- Holds a small servomotor in a robot's forearm and lets its belt be tensioned.
- Datum: the motor's axis.
- Motor: 55 mm square flange, 40 mm pilot standing 2.5 mm proud, four M4 screws on a 63 mm circle, put in from the motor's side. A 32 mm pulley sits on the shaft beyond the plate.
- Forearm: a flat machined face with three M4 threads in a row, 19 mm apart and 41 mm below the axis. Above them is the opening that the motor passes through.
- The recess for the plate reaches 32 mm to each side, 27.5 mm up and 49.5 mm down.
- The belt runs nearly along the row of threads. Its centre distance needs ±2 mm of adjustment.
- Peak belt torque is 0.85 N m.
- 80 a year.

A flat plate does the whole job, so it is laser-cut from 4 mm S235, then tapped and zinc plated. Its four M4 motor threads use the full thickness, so no nuts are needed.

The adjustment is in the fixing holes. Three slots, 4.5 mm wide with 4 mm between their end centres, lie along the belt and give ±2 mm. The plate is 58 mm wide. At either end of its travel it reaches 31 mm from the middle, inside the recess's 32.

The centre hole is 40.4 mm. It takes the 40 mm pilot and lets the 32 mm pulley through.

All three screws sit below the motor, because the opening takes the rest of the face. The belt's pull is small enough for that: 0.85 N m at a 14.3 mm pitch radius is 59 N.

CAD program (build123d, mm):

```python
"""Motor plate."""

import math
from collections import namedtuple
from types import SimpleNamespace as Sizes
from build123d import *

PITCH = {2: 0.4, 2.5: 0.45, 3: 0.5, 4: 0.7, 5: 0.8, 6: 1, 8: 1.25, 10: 1.5, 12: 1.75, 16: 2}  # ISO metric coarse
CLEAR = {2: 2.4, 2.5: 2.9, 3: 3.4, 4: 4.5, 5: 5.5, 6: 6.6, 8: 9, 10: 11, 12: 13.5, 16: 18}  # clearance holes
STOCK = 3
LEAD_IN = 0.5
POCKET_CORNER = 5.5
TIGHT = 0.02
UP = (0, 0, 1)
RIGHT = (1, 0, 0)
BACK = (0, 1, 0)
SMALL = Sizes(name="Wrist motor", side=55, corner=36, flange=5, pilot=40, pilot_h=2.5, pcd=63, bolt=4, mount=10, body=54, stator=44, gap=27, hub=12, collar=16, winding=4,
              seal=(8, 16, 4), lip=13, front="688", front_at=3, rear="688", stack_at=13, drive=8, reach=30, key=(2, 2, 10), tie=2.5, tie_pcd=49, tie_screw=14,
              spigot=1.5, shield=6.5, seat=TIGHT / 2, brake=36, brake_h=20, brake_pcd=30, brake_bolt=2.5, brake_screw=25, brake_bore=6, brake_key=(2, 2, 8), encoder=22, encoder_h=9, ear=2,
              ear_pcd=27, ear_screw=6, stub=4, stub_screw=(2, 6), cap=44, cap_wall=1.5, cap_h=35, cap_end=4, cap_flange=3, socket=(16, 1.5), socket_at=10, socket_h=24, angle=None,
              lead=2, lead_at=19.2, pins_at=15, edge=0.3)
Holes = namedtuple("Holes", "name up points d depth thread sink pitch cone ream", defaults=(0, None, 0, 0, False))
Seat = namedtuple("Seat", "name up at d depth fit lead", defaults=(False, LEAD_IN))  # a pocket from `at` down, round or (wide, high); a fit has a lead-in
Facing = namedtuple("Facing", "name up at size")  # a flat face through `at`; a round one if size is a number


def plane(up, at=(0, 0, 0)):
    return Plane(origin=at, x_dir=BACK if abs(up[0]) > 0.9 else RIGHT, z_dir=up)


def circle(up, at, pcd, count, start=0):
    """Points on a bolt circle."""
    return [plane(up, at).from_local_coords(Vector(pcd / 2, 0, 0).rotate(Axis.Z, start + 360 * k / count)) for k in range(count)]


def rounded(points):
    """A face through corners (u, v) or (u, v, radius)."""
    face = Face(Wire.make_polygon([(p[0], p[1], 0) for p in points]))
    for p in points:
        if len(p) > 2:
            face = face.fillet_2d(p[2], [min(face.vertices(), key=lambda v: math.dist((v.X, v.Y), p[:2]))])
    return face if face.normal_at().Z > 0 else -face


def oblong(wide, high, radius, at=(0, 0)):
    return rounded([(at[0] + u * wide / 2, at[1] + v * high / 2, radius) for u, v in ((1, 1), (-1, 1), (-1, -1), (1, -1))])


def tapped(name, up, points, d, engaged):
    """Tapped two pitches past the screw's tip and drilled three further."""
    thread = engaged + 2 * PITCH[d]
    return Holes(name, up, points, d, thread + 3 * PITCH[d], thread)


def cutters(f):
    """What a feature takes away."""
    over = 2 * STOCK + 1
    if isinstance(f, Facing):
        outline = Face(Wire.make_circle(f.size / 2)) if isinstance(f.size, (int, float)) else Face.make_rect(*f.size)
        return [Solid.extrude(plane(f.up, f.at) * outline, Vector(f.up) * over)]
    if isinstance(f, Seat) and isinstance(f.d, tuple):
        return [Solid.extrude(plane(f.up, f.at).offset(-f.depth) * oblong(*f.d, POCKET_CORNER), Vector(f.up) * (f.depth + over))]
    if isinstance(f, Seat):
        r, c = f.d / 2, f.lead * f.fit
        points, places = [(0, -f.depth), (r, -f.depth), *[(r, -c), (r + c, 0)] * f.fit, (r + c, 0.01 if f.fit else over), (0, 0.01 if f.fit else over)], [f.at]
    else:
        r, core = f.d / 2, (f.d - (f.pitch or PITCH[f.d]) if f.thread else f.d) / 2
        points = [(0, -f.depth - core * math.tan(math.radians(20))), (core, -f.depth), *[(core, -f.thread), (r, -f.thread)] * bool(f.thread)]
        points += [(r, -f.sink[1]), (f.sink[0] / 2, -f.sink[1]), (f.sink[0] / 2, over), (0, over)] if f.sink else [*[(r, r - f.cone / 2)] * bool(f.cone), (max(r, f.cone / 2), 0.01), (0, 0.01)]
        places = f.points
    tool = Solid.revolve(Plane.XZ * rounded(points), 360, Axis.Z)
    return [plane(f.up, p) * tool for p in places]


def machine(features):
    for f in features:
        add(cutters(f), mode=Mode.SUBTRACT)


MOTOR_PLATE = Sizes(wide=58, top=27, low=48, thick=4, screws=(-19, 0, 19), screws_at=-41, slot=4)


def motor_plate_face():
    p = MOTOR_PLATE
    with BuildSketch() as face:
        add(oblong(p.wide, p.top + p.low, 6, (0, (p.top - p.low) / 2)))
        Circle(SMALL.pilot / 2 + 0.2, mode=Mode.SUBTRACT)
        with Locations([(y, p.screws_at) for y in p.screws]):  # the slots tension the belt
            SlotCenterToCenter(p.slot, CLEAR[4], mode=Mode.SUBTRACT)
    return face.sketch.face()


MOTOR_PLATE_HOLES = [tapped("motor threads", UP, circle(UP, (0, 0, MOTOR_PLATE.thick), SMALL.pcd, 4, 45), SMALL.bolt, MOTOR_PLATE.thick)]
face = motor_plate_face()
thick = MOTOR_PLATE.thick
features = MOTOR_PLATE_HOLES

with BuildPart() as part:
    extrude(face, amount=thick, dir=UP)
    machine(features)

result = part.part
```
